- Carries the rating data on the underside of a household floor robot, readable for its whole life.
- Sits in a recess in a flat ABS floor. Datum is the recess's centre: 33 mm by 70 mm, corners of 3 mm radius, 0.3 mm deep.
- The robot drives over rugs and grit, so nothing may stand below the floor's face or offer an edge to catch.
- Sees damp from a mopping cloth and wiping with household cleaners.
- No load beyond rubbing.
- 100,000 a year.

The label has to survive damp and rubbing, and must stay inside a recess only 0.3 mm deep. Printed paper would swell, so I take self-adhesive PET film, 0.25 mm thick in all. That leaves its face 0.05 mm inside the recess. The print lies under a clear PET layer, counted in the 0.25 mm, for grit and cleaners would wear bare ink away.

The outline is 32.4 by 69.4 mm, 0.3 mm short of the recess on every side. This allows for hand placing: a label that rode up the recess's edge would lift there first. The corners have a radius of 2.7 mm, so the gap stays even round them, and there is no sharp corner to peel.

A steel-rule die cuts the outline from printed film. The shape has no holes or slits, so one plain closed rule does it.

The model, in CadQuery:

```python
"""Label. The rating label, without its print.

The origin is at the middle of one long edge of the recess, whose centre is at x = -16.5.
z = 0 is the printed face, which looks down; z points up into the floor.
"""

import cadquery as cq

LABEL, LABEL_T = (-33, 0, 35), 0.25

result = (
    cq.Workplane("XY")
    .center((LABEL[0] + LABEL[1]) / 2, 0)
    .rect(LABEL[1] - LABEL[0] - 2 * 0.3, 2 * (LABEL[2] - 0.3))
    .extrude(LABEL_T)
    .edges("|Z")
    .fillet(2.7)
)
```
